A drone's hub has two 2 mm plates with their inner faces 40 mm apart, and each of its four legs is bolted under the lower one. This part stands between the plates above a leg, so that both carry it. Taking the leg's axis at the lower plate as datum, three M4 screws pass through plates and part into the leg's socket: two lie 8 mm toward the middle of the aircraft and 17 mm to either side, the third 23 mm toward the middle on the centre line. A hard landing bends the socket with about 15 N m, which pulls a screw with about 340 N. The space is dry and closed. 8,000 a year.

Tightening three long screws across a 40 mm gap would draw the thin plates together, so the part is first of all a spacer round each screw. The section is the same over its whole height, which makes it an extrusion in 6063-T6, sawn to 40 mm.

Three 8 mm ports with 4.5 mm bores surround the screws. Each has 34 mm2 of metal, so a clamping force of 3 kN gives 88 MPa, well under the yield of about 215 MPa. That force is also far above the 340 N of a hard landing, so the joint stays shut.

Webs 2 mm thick join the ports in a T. They keep the spacing, so one piece is placed and not three loose sleeves, and they stop the ports from leaning. The inner corners at the webs have a 1 mm radius. The bores come from the die, so nothing is drilled. Tumbling removes the saw burrs before anodising.

The model, in FreeCAD:

```python
"""Leg pillar."""

import FreeCAD as App
import Part
from FreeCAD import Vector

CLEAR = {3: 3.4, 4: 4.5}
ROOT_H = 40
LEG_SCREWS = [(-8, 17), (-8, -17), (-23, 0)]
PILLAR_D, PILLAR_WEB = 8, 2  # a pillar over each leg makes both plates carry it


def make_pillar():
    """Three screw ports, joined by a T."""
    (x, y), _, (inner, _) = LEG_SCREWS
    web = Part.makeBox(PILLAR_WEB, 2 * y, ROOT_H, Vector(x - PILLAR_WEB / 2, -y, 0))
    stem = Part.makeBox(x - inner, PILLAR_WEB, ROOT_H, Vector(inner, -PILLAR_WEB / 2, 0))
    ports = []
    # each port's seam is turned into the web, so its outside stays one face
    for (px, py), angle in zip(LEG_SCREWS, (-90, 90, 0)):
        port = Part.makeCylinder(PILLAR_D / 2, ROOT_H)
        port.Placement = App.Placement(Vector(px, py, 0), App.Rotation(Vector(0, 0, 1), angle))
        ports.append(port)
    body = web.multiFuse([stem] + ports).removeSplitter()

    # the upright edges are the inside corners where webs and ports meet
    corners = [e for e in body.Edges if abs(e.CenterOfMass.z - ROOT_H / 2) < 0.01]
    body = body.makeFillet(1, corners)

    holes = [Part.makeCylinder(CLEAR[4] / 2, ROOT_H, Vector(px, py, 0)) for px, py in LEG_SCREWS]
    return body.cut(holes)


pillar = make_pillar()

result = pillar
Part.show(result)
```
